- A round circuit board in a robot joint reads a magnetic ring carried by a tube through its middle. This part centres the board on that tube before the board's screws are tightened.
- Datum: the board's top face and the tube's axis.
- Board: 1.6 mm thick, with a 21.0 mm hole.
- Tube: 18.5 mm outside, aluminium, turning at up to 30 rpm.
- Above: the ring's hub turns 1.5 mm over the board. The ring's tracks begin at 29 mm across, with the reading chip below them.
- Below the board: a hub on the motor shaft spins 2 mm away, at up to 3,030 rpm.
- It must stay in the board and run dry for the joint's life.
- 15,000 a year.

Dry running on aluminium, and a press fit that must not crack a circuit board, both point to acetal. I turn it from tube.

The sleeve is 21.16 mm across, so it grips the 21.0 mm hole by 0.08 mm on the radius. That squeeze closes the bore, so only the top 1.2 mm, which stands above the board, is to guide the tube: it is turned to 18.56 mm for an 18.5 mm tube. Below that the bore opens to 18.88 mm and stays free after pressing.

Turning alone doesn't settle the guide. It is one piece with the sleeve, which draws it in by nearly the same 0.16 mm across, to about 18.4 mm, so it would bind on the tube by 0.1 mm. I therefore have the bush pressed into the soldered board first, and its top bore then reamed to 18.56 mm from the flange's side, before the board goes over the tube. That gives the tube back its 0.03 mm of play on the radius. The bore below is still about 18.72 mm once pressed, so the reamer passes it freely. The chips are sucked off the board.

A flange 24 mm across stops the bush on the board's top. It is 1.2 mm thick, which leaves 0.3 mm under the turning hub. The sleeve comes out 0.8 mm below the board, 1.2 mm short of the motor's hub, and its chamfered end finds the hole.

The part in build123d (millimetres):

```python
"""Heavy tube bush."""

from math import acos, cos, tan
from types import SimpleNamespace as Sizes
from build123d import *

BOARD = 1.6
TUBE_STEP = 0.25
SOFT_PRESS = 0.08
SLIP = 0.03
HEAVY = Sizes(name="Heavy", journal=12.5, hollow=10, seat=12, nose=11, rotor=14, bearing="6805", race=14.4, bearing_r=18.5, bearing_w=7, preload=60,
              seal=16, nose_seal=14, seal_w=4, tube=9.5, way=8, hub=14, shim=20, lining=21, ring_in=14.5, ring=22.5, pole=2, tracks=4, pin=30)


def eased(points, closed=True):
    """An outline of (u, v), (u, v, chamfer) or (u, v, -radius) corners, as a list of (point, centre of the arc that ends there or None)."""
    out = []
    for k, corner in enumerate(points):
        here = Vector(corner[:2])
        if len(corner) == 2 or not closed and k in (0, len(points) - 1):
            out.append((here, None))
            continue
        back, on = ((Vector(points[n % len(points)][:2]) - here).normalized() for n in (k - 1, k + 1))
        half = acos(back.dot(on)) / 2
        leg = corner[2] if corner[2] > 0 else -corner[2] / tan(half)
        centre = None if corner[2] > 0 else here + (back + on).normalized() * leg / cos(half)
        out += [(here + back * leg, None), (here + on * leg, centre)]
    return out


def outline(points, plane=Plane.XZ):
    """The face inside an outline; on XZ it is the half section of a turned piece, as (radius, z)."""
    path, edges = eased(points), []
    for (a, _), (b, centre) in zip(path[-1:] + path, path):
        if centre is not None:
            edges.append(Edge.make_three_point_arc(a, centre + (a + b - centre * 2).normalized() * (a - centre).length, b))
        elif (a - b).length > 1e-6:
            edges.append(Edge.make_line(a, b))
    return plane * Face(Wire(edges))


def tube_bush_section(s):
    """Centres the board on the cable tube before the board's screws are tightened, so that the encoder rings run true to their readers; heights from the board's top."""
    # The guide's bore is turned to this size, and reamed to it again once the bush is pressed into the board, which draws it in
    bore, outer, low = s.tube - TUBE_STEP + SLIP, s.tube + 1 + SOFT_PRESS, -BOARD - 0.8
    eased_bore = bore + 2 * SOFT_PRESS  # where the board squeezes it
    return [(eased_bore, low, 0.3), (outer, low, 0.3), (outer, 0), (s.tube + 2.5, 0), (s.tube + 2.5, 1.2), (bore, 1.2), (bore, 0), (eased_bore, -0.5)]


section = tube_bush_section(HEAVY)

with BuildPart() as piece:
    revolve(outline(section), Axis.Z)

result = piece.part
```
